This is the rear half of a robot's forearm, 60 a year. Sizes are from the forearm's axis above the elbow, x forward, z up. It swings on an 80 mm pin at x = 0, z = -250, between ears 270 mm apart. A link with an eye 92 mm wide pulls with up to 76 kN at x = -600, z = -250, on a pin in two bearings of 90 mm outside diameter. At x = 960 the front half joins by a 250 mm spigot and sixteen M12 on a 297 mm circle, bringing about 10 kNm and 7 kN, and 2.4 times that at peak. A plate with two motors, 140 mm to either side, closes the back at x = -330. Their module 2.5 pinions of 40 teeth drive wheels on the axis, in grease; the front wheel's hollow 65 mm shaft needs a bearing (100 x 18) and a seal at x = -274. Its middle bearing sits in a plate, whose 6 mm rim lies in the 250 mm bore behind the 4 mm long spigot. Every kilogram loads the shoulder.

Weight and the closed, hollow shape point to a cored aluminium casting; at 60 a year that means sand. A356 is heat-treated to T6.

The body is nearly round and 264 mm across at x = 450, with 17 mm walls. There the moment is 10 + 7 x 0.51 = 13.6 kNm, and 13.6 / 0.000766 m3 = 18 MPa, or 43 at peak.

Toward the back it widens to 450 mm, because the pinions reach 192 mm from the axis. A 24 mm wall there gives the motor plate a rim to screw to. A 32 mm bulkhead holds the bearing and the seal, and closes off the grease.

Below, a tail runs back to the link, slotted from beneath into two cheeks. The elbow lugs are 260 mm over their faces, each 78 mm long on the pin. The tail's fork is 104 mm wide inside, 6 mm clear of the eye on each side, with 48 mm ears for the bearings.

Walls lean 1.5 degrees from a parting on the middle plane. Only joints, bores and threads are machined.

The part in CadQuery (millimetres):

```python
"""Elbow housing."""

import math
import cadquery as cq

DRAFT, STOCK, LEAD_IN = 1.5, 3, 1
CUP_FIT, RING_FIT = 0.06, 0.02  # bores under size: R7 for a taper roller cup, N7 for a ball bearing
FLOAT = 0.1  # along an axis
PILOT = 4  # length of the front half's spigot; its bore is deeper, for the rim of the middle bearing's plate
PITCH = {6: 1, 8: 1.25, 12: 1.75}
TAP_DRILL = {6: 5, 8: 6.8, 12: 10.2}
CRANK_LENGTH = 600
ELBOW_RISE = 250
ELBOW_BEARING_BORE, LINK_BEARING_D = 80, 90  # 30216, 30210
LINK_CAP_PCD = 112
LINK_SEAL_D, LINK_SEAL_WIDTH = 80, 8
SHAFT_SEAL_D, SHAFT_SEAL_WIDTH = 85, 10
FORK_IN = 52
FORK_OUT = 100
LINK_SEAT = 62
HOUSING_BACK = -330
ARM_JOINT = 960
HOUSING = [(HOUSING_BACK - STOCK, -135, 198, 225, 2.5), (-240, -136, 197, 224, 2.5), (-70, -139, 178, 186, 2.7),
           (130, -137, 142, 148, 2.4), (450, -132, 130, 132, 2), (930, -134, 134, 134, 2)]
HOUSING_WALL, GEAR_ROOM_WALL, BULKHEAD = 17, 24, (-274, -242)
TAIL = [(0, -ELBOW_RISE, 95), (110, -95, 30), (-200, -95, 30), (-330, -105, -40), (-CRANK_LENGTH, -ELBOW_RISE, 78)]
LUG_HALF = 130
# tapped for the user's valves and hose clips
EQUIPMENT_PADS, EQUIPMENT_Y = [(-230, 190), (-15, 155)], 120
HOSE_BOSSES = [(94, 158, -15), (-50, 186, -15), (-165, 219, 55), (-283, 229, 55)]
JOINT_R = 163
JOINT_T = 36
JOINT_PCD = 297
JOINT_SCREWS = 16
JOINT_PILOT = 250
RIM_DOWEL_L = 32
RIM_DOWEL_GRIP = 7.97
B6013_D, B6013_WIDTH = 100, 18
RETAINER_D, RETAINER_PCD, MID_RIM_T = 133, 117, 6
SIDES = {"+Z": ((0, 0, 1), (1, 0, 0)), "+Y": ((0, 1, 0), (1, 0, 0)), "-Y": ((0, -1, 0), (1, 0, 0)),
         "+X": ((1, 0, 0), (0, 1, 0)), "-X": ((-1, 0, 0), (0, 1, 0))}
ORIGIN = (0, 0, 0)
SLOPE = math.tan(math.radians(DRAFT))


def side(at, out):
    """The plane through a point that looks toward one side."""
    return cq.Plane(at, SIDES[out][1], SIDES[out][0])


def placed(tool, points, out):
    """Copies of a solid that was made along Z, at points and toward one side."""
    return cq.Workplane().newObject([tool.val().moved(cq.Location(side(p, out))) for p in points])


def polar(radius, angle):
    return radius * math.cos(math.radians(angle)), radius * math.sin(math.radians(angle))


def bolt_circle(at, out, pcd, count, start=0):
    return [side(at, out).toWorldCoords(polar(pcd / 2, start + 360 * k / count)).toTuple() for k in range(count)]


def band(circles, depth=0, grow=0):
    """The outline that a band takes round circles in the side view (x, z)."""
    circles = [(x, z, r + grow) for x, z, r in circles]
    following = circles[1:] + circles[:1]
    normals = [math.degrees(math.atan2(v - z, u - x) - math.acos((r - s) / math.hypot(u - x, v - z)))
               for (x, z, r), (u, v, s) in zip(circles, following)]

    def on(circle, angle):
        dx, dz = polar(circle[2], angle)
        return circle[0] + dx, circle[1] + dz

    path = cq.Workplane("XZ", origin=(0, -depth, 0)).moveTo(*on(circles[0], normals[-1]))
    for k, circle in enumerate(circles):
        a, b = normals[k - 1], normals[k]
        middle = a + (b - a) % 360 / 2 if circle[2] > 0 else a - (a - b) % 360 / 2
        path = path.threePointArc(on(circle, middle), on(circle, b)).lineTo(*on(following[k], b))
    return path.close().val()


def box_band(x0, x1, y0, y1, r):
    return [(x1 - r, y0 + r, r), (x1 - r, y1 - r, r), (x0 + r, y1 - r, r), (x0 + r, y0 + r, r)]


def across(circles, half, edge):
    """A side view (x, z) drawn both ways from the parting at y = 0, with draft and rounded far edges."""
    slab = cq.Solid.makeLoft([band(circles), band(circles, half, -SLOPE * half)], True)
    return cq.Workplane(obj=slab).faces("<Y").edges().fillet(edge).mirror("XZ", union=True)


def spun(corners):
    """A solid of revolution about Z from (radius, height) corners."""
    return cq.Workplane("XZ").polyline(corners).close().revolve(360, (0, 0, 0), (0, 1, 0))


def boss(d, height, edge=3):
    """A cast boss that ends at z = 0."""
    profile = [(0, -height), (d / 2 + 2 * SLOPE * height, -height), (d / 2, 0), (0, 0)]
    return spun(profile).faces(">Z").edges().fillet(edge)


def barrel(x, z, r, half, edge):
    """A cast barrel across the parting at y = 0."""
    profile = [(0, -half), (r - SLOPE * half, -half), (r, 0), (r - SLOPE * half, half), (0, half)]
    return placed(spun(profile).faces("%PLANE").edges().fillet(edge), [(x, 0, z)], "+Y")


def flange(x0, x1, r):
    """A cast flange about X, with draft on both faces."""
    profile = [(0, x0 - SLOPE * r), (r, x0), (r, x1), (0, x1 + SLOPE * r)]
    return placed(spun(profile).faces("%CYLINDER").edges("<Z").fillet(5), [ORIGIN], "+X")


def section(x, low, high, half, fullness):
    """A superellipse across X, widest at y = 0 and leaning in from there by the draft."""
    z, reach, lean, edges = (low + high) / 2, (high - low) / 2, SLOPE * half, []
    turns = [k * math.pi / 400 for k in range(401)]
    rise = [math.sin(t) ** (2 / fullness) if 0 < k < 400 else 0 for k, t in enumerate(turns)]
    for y in (-half, half):
        fine = [cq.Vector(x, y * r, z + (reach - lean * r) * math.copysign(abs(math.cos(t)) ** (2 / fullness), math.cos(t)))
                for t, r in zip(turns, rise)]
        run = [0]
        for a, b in zip(fine, fine[1:]):
            run.append(run[-1] + (b - a).Length)
        inner = []
        for k in range(1, 16):
            s = run[-1] * k / 16
            i = sum(v <= s for v in run) - 1
            inner.append(fine[i] + (fine[i + 1] - fine[i]) * ((s - run[i]) / (run[i + 1] - run[i])))
        ways = [cq.Vector(0, way * y, -lean).normalized() * (run[-1] / 16) for way in (1, -1)]
        edges.append(cq.Edge.makeSpline([fine[0], *inner, fine[-1]], tangents=ways, parameters=list(range(17)), scale=False))
    return cq.Wire.assembleEdges(edges)


def evenly(rows, count=16):
    """Rows at even steps, on curves through the given ones that never overshoot."""
    steps = [b[0] - a[0] for a, b in zip(rows, rows[1:])]
    rates = [[(v - u) / h for u, v in zip(a, b)] for a, b, h in zip(rows, rows[1:], steps)]
    slopes = [rates[0], *([2 * p * q / (p + q) if p * q > 0 else 0 for p, q in zip(a, b)] for a, b in zip(rates, rates[1:])), rates[-1]]
    for i in range(count):
        x = rows[0][0] + sum(steps) * i / (count - 1)
        k = min(sum(r[0] <= x for r in rows), len(steps)) - 1
        t, h = (x - rows[k][0]) / steps[k], steps[k]
        yield [(1 + 2 * t) * (1 - t) ** 2 * a + t * (1 - t) ** 2 * h * p + t * t * (3 - 2 * t) * b + t * t * (t - 1) * h * q
               for a, b, p, q in zip(rows[k], rows[k + 1], slopes[k], slopes[k + 1])]


def limb(rows, wall=0):
    """A body that is symmetric about the parting; with a wall, the room inside it."""
    rows = [(x, low + wall, high - wall, half - wall, fullness) for x, low, high, half, fullness in rows]
    return cq.Workplane(obj=cq.Solid.makeLoft([section(*row) for row in evenly(rows)]))


def disc(d, height):
    """Stock above a round face, or with a negative height a recess without a lead-in."""
    return cq.Workplane().circle(d / 2).extrude(height)


def bore(d, depth):
    """A seat with a lead-in."""
    r = d / 2
    return spun([(0, 0), (r + LEAD_IN, 0), (r, -LEAD_IN), (r, -depth), (0, -depth)])


def ream(d, depth):
    return spun([(0, 0), (d / 2, 0), (d / 2, -depth), (0, -depth - 0.3 * d)])


def tap(d, depth):
    drill, bottom = TAP_DRILL[d], depth + 2 * PITCH[d]
    return spun([(0, 0), (d / 2, 0), (d / 2, -depth), (drill / 2, -depth), (drill / 2, -bottom), (0, -bottom - 0.3 * drill)])


def rim_point(angle):
    """A place in the middle of the gear room's rim."""
    _, low, high, half, fullness = HOUSING[0]
    y, z = (math.copysign(abs(v) ** (2 / fullness), v) for v in polar(1, angle))
    return (HOUSING_BACK, round(y * (half - GEAR_ROOM_WALL / 2)),
            round((low + high) / 2 + z * (high - low - GEAR_ROOM_WALL) / 2 - z * SLOPE * abs(y) * half))


RIM_SCREWS = [rim_point(angle) for angle in (22, 55, 90, 125, 158, -44, -72, -108, -136)]
RIM_DOWELS = [rim_point(angle) for angle in (0, 180)]


def elbow_housing_body():
    housing = (
        limb(HOUSING)
        .union(flange(ARM_JOINT - JOINT_T - 4, ARM_JOINT + 2, JOINT_R))
        .union(across(TAIL, FORK_OUT - 4, 10))
    )
    for x, z in EQUIPMENT_PADS:
        housing = housing.union(across(box_band(x - 24, x + 24, 110, z, 12), EQUIPMENT_Y + 22, 5))
    return (
        housing
        .union(placed(boss(26, 20), HOSE_BOSSES, "+Y"))
        .union(barrel(0, -ELBOW_RISE, 78, LUG_HALF + STOCK, 4))
        .union(barrel(-CRANK_LENGTH, -ELBOW_RISE, 74, FORK_OUT + STOCK, 2))
    )


def elbow_housing_cores():
    gap = [(170, -370, 20), (170, -170, 20), (-320, -190, 20), (-500, -185, -20), (-560, -130, 20), (-700, -130, 20), (-700, -370, 20)]
    return [
        limb([(BULKHEAD[1], *HOUSING[1][1:]), *HOUSING[2:], (ARM_JOINT + 90, *HOUSING[-1][1:])], HOUSING_WALL),
        cq.Workplane("YZ", origin=(BULKHEAD[0] - 20, 0, 0)).circle(35).extrude(BULKHEAD[1] - BULKHEAD[0] + 40),
        limb([(x, *HOUSING[0][1:]) for x in (HOUSING_BACK - 80, BULKHEAD[0] - STOCK)], GEAR_ROOM_WALL),
        across(gap, FORK_IN, 6),
        barrel(0, -ELBOW_RISE, 38, LUG_HALF + 35, 2),
        barrel(-CRANK_LENGTH, -ELBOW_RISE, 39.5, FORK_OUT + 35, 2),
    ]


def make_elbow_housing():
    housing = elbow_housing_body()
    for core in elbow_housing_cores():
        housing = housing.cut(core)

    # the gear room's rim
    rim_stock = (
        cq.Workplane("YZ", origin=(HOUSING_BACK, 0, 40))
        .rect(500, 353)
        .extrude(-(STOCK + 1))
        .edges("|X")
        .fillet(40)
    )
    housing = (
        housing.cut(rim_stock)
        .cut(placed(tap(8, 24), RIM_SCREWS, "-X"))
        .cut(placed(ream(RIM_DOWEL_GRIP, RIM_DOWEL_L / 2 + 2), RIM_DOWELS, "-X"))
    )

    # the bulkhead's bearing and seal
    bulkhead = (BULKHEAD[0], 0, 0)
    housing = (
        housing.cut(placed(disc(RETAINER_D + 2, STOCK), [bulkhead], "-X"))
        .cut(placed(bore(B6013_D - RING_FIT, B6013_WIDTH), [bulkhead], "-X"))
        .cut(placed(bore(SHAFT_SEAL_D, SHAFT_SEAL_WIDTH + 1), [(BULKHEAD[0] + B6013_WIDTH, 0, 0)], "-X"))
        .cut(placed(tap(6, 14), bolt_circle(bulkhead, "-X", RETAINER_PCD, 4, 45), "-X"))
    )

    # the arm joint
    joint = (ARM_JOINT, 0, 0)
    housing = (
        housing.cut(placed(disc(350, 6), [joint], "+X"))
        .cut(placed(bore(JOINT_PILOT, PILOT + MID_RIM_T + FLOAT), [joint], "+X"))
        .cut(placed(tap(12, 28), bolt_circle(joint, "+X", JOINT_PCD, JOINT_SCREWS, 180 / JOINT_SCREWS), "+X"))
    )

    # equipment pads and hose bosses
    pads = [(x, s * EQUIPMENT_Y, z) for x, z in EQUIPMENT_PADS for s in (1, -1)]
    housing = housing.cut(placed(tap(12, 20), pads, "+Z")).cut(placed(tap(8, 14), HOSE_BOSSES, "+Y"))

    for out, s in (("+Y", 1), ("-Y", -1)):
        lug = (0, s * LUG_HALF, -ELBOW_RISE)
        housing = (
            housing.cut(placed(disc(160, STOCK), [lug], out))
            .cut(placed(bore(ELBOW_BEARING_BORE, LUG_HALF - FORK_IN + 1), [lug], out))
        )
        # the fork's ear: faced, bored for a taper roller and its inner seal, tapped for the cap
        ear = (-CRANK_LENGTH, s * FORK_OUT, -ELBOW_RISE)
        seat = (-CRANK_LENGTH, s * LINK_SEAT, -ELBOW_RISE)
        housing = (
            housing.cut(placed(disc(160, STOCK), [ear], out))
            .cut(placed(bore(LINK_BEARING_D - CUP_FIT, FORK_OUT - LINK_SEAT), [ear], out))
            .cut(placed(disc(LINK_SEAL_D, -(LINK_SEAL_WIDTH + 3)), [seat], out))
            .cut(placed(tap(8, 18), bolt_circle(ear, out, LINK_CAP_PCD, 4), out))
        )
    return housing


result = make_elbow_housing()
```
